- Needed: 140 a year, for the sides of an outdoor heavy-load vehicle.
- Each one lines a recess in which lashing hooks are handled, and keeps rain and hooks away from the cables and drives beside it.
- Datum: the recess's centre line; heights above the yard. Behind it is a wall, in front a side plate, 215 apart. The deck's underside closes it at 1,090.
- Openings in the side plate lie within 186 of the centre line. Their lower edge is at 858.
- Cables run beneath, up to 838. At the tightest place there is room for 196 to each side.
- A dropped hook or chain end lands in it. The lashing pull itself goes into other pieces.

Rain and hooks come in through the side, so the lining needs a floor and two cheeks; wall, side plate and deck close the rest. One strip of 8 mm S235, laser-cut and bent twice, gives all three with no seam at the floor's corners.

The inside is 372 wide, which just takes in openings that reach 186 each way. The outside is 388, inside the 392 available. Its floor lies at 858, level with the openings' lower edge, so no lip holds water back. The underside is at 850 and leaves 12 over the cables.

Both bends have an inside radius of 10. The piece is 215 long, to fill the gap between wall and side plate, and is welded in and painted with the frame. Eight millimetres stands knocks from chain hooks and welds easily to the thicker plates. Two press-brake bends need no special tool.

The model, in CadQuery:

```python
"""Pocket."""

import cadquery as cq

ROW = 920  # across the vehicle, from its own centre line to the axis about which its wheels steer
DECK_W = 3000
DECK_TOP = 1120
DECK_T = 30
UNDER_DECK = DECK_TOP - DECK_T
SIDE_T = 20
WALL_T = 30
SIDE_IN = DECK_W / 2 - SIDE_T
SEAT_L = 630
WALL_IN = ROW + SEAT_L / 2
WALL_OUT = WALL_IN + WALL_T
BOX_W = SIDE_IN - WALL_OUT  # the side box: drive bays, pockets and the cable duct
POCKET_W, POCKET_T, POCKET_R, POCKET_Z = 372, 8, 10, 858


def block(width, bottom, radius):
    """A block up to the underside of the deck, its two lower long edges rounded."""
    return (
        cq.Workplane("XY", origin=(0, 0, bottom))
        .box(width, BOX_W, UNDER_DECK - bottom, centered=(True, True, False))
        .edges("|Y and <Z")
        .fillet(radius)
    )


pocket = block(POCKET_W + 2 * POCKET_T, POCKET_Z - POCKET_T, POCKET_R + POCKET_T).cut(
    block(POCKET_W, POCKET_Z, POCKET_R)
)

result = pocket
```
